- Lets a 540 g motor drive tilt by 2.2° when a user presses on it, with no sliding, play or lubricant.
- Datum: middle of the hinge line; x along it, y to the rear.
- Fixed side: two seats, 12 mm wide in x and 10 mm in y, centred at x ±28, y -9 mm, with M4 screws.
- Moving side: a flat plate, level with the seats, with M4 screws at x ±28, y 9 mm.
- Clamping bars 10 mm wide lie over both rows, so 8 mm stays free between them.
- The drive's weight acts 43 mm behind the hinge line. Coil springs elsewhere set the pressing force, so the hinge may add at most 120 N mm at full tilt.
- It must resist twisting when the push comes from one side.
- Indoor use; 8,000 a year.

A flat leaf bends instead of sliding, so it can't jam or wear. It is stamped from hard 301 strip, 0.35 mm thick, and polished so that no sharp edge starts a crack.

A window leaves two arms, each 12 mm wide and 56 mm apart. The spacing resists twist, while the narrow arms keep the bending soft. At 2.2° (0.038 rad) over 8 mm:

- Moment: 190,000 × (24 × 0.35³ / 12) × 0.038 / 8 = 77 N mm. At 0.5 mm thick it would be about 225 N mm, over the limit. A leaf without the window, 68 mm wide, would also exceed it.
- Stress: 190,000 × 0.35 × 0.038 / (2 × 8) = 158 MPa, low for hard spring strip.

The window is 10 mm long, so it reaches 1 mm under each bar, and its corners have a 2 mm radius. Four 4.3 mm holes pass the screws.

The model, in build123d:

```python
"""Hinge spring."""

from build123d import *

HINGE_X = 28
HINGE_FREE = 8
HINGE_ARM = 12
HINGE_T = 0.35
CLAMP_W = 10
CLAMP_HOLE = 4.3
HINGE_SIZE, HINGE_WINDOW = (2 * HINGE_X + HINGE_ARM, HINGE_FREE + 2 * CLAMP_W, 2), (2 * HINGE_X - HINGE_ARM, HINGE_FREE + 2, 2)

with BuildPart() as leaf:
    with BuildSketch():
        RectangleRounded(*HINGE_SIZE)
        RectangleRounded(*HINGE_WINDOW, mode=Mode.SUBTRACT)
        with GridLocations(2 * HINGE_X, HINGE_FREE + CLAMP_W, 2, 2):
            Circle(CLAMP_HOLE / 2, mode=Mode.SUBTRACT)
    extrude(amount=HINGE_T)

result = leaf.part
```
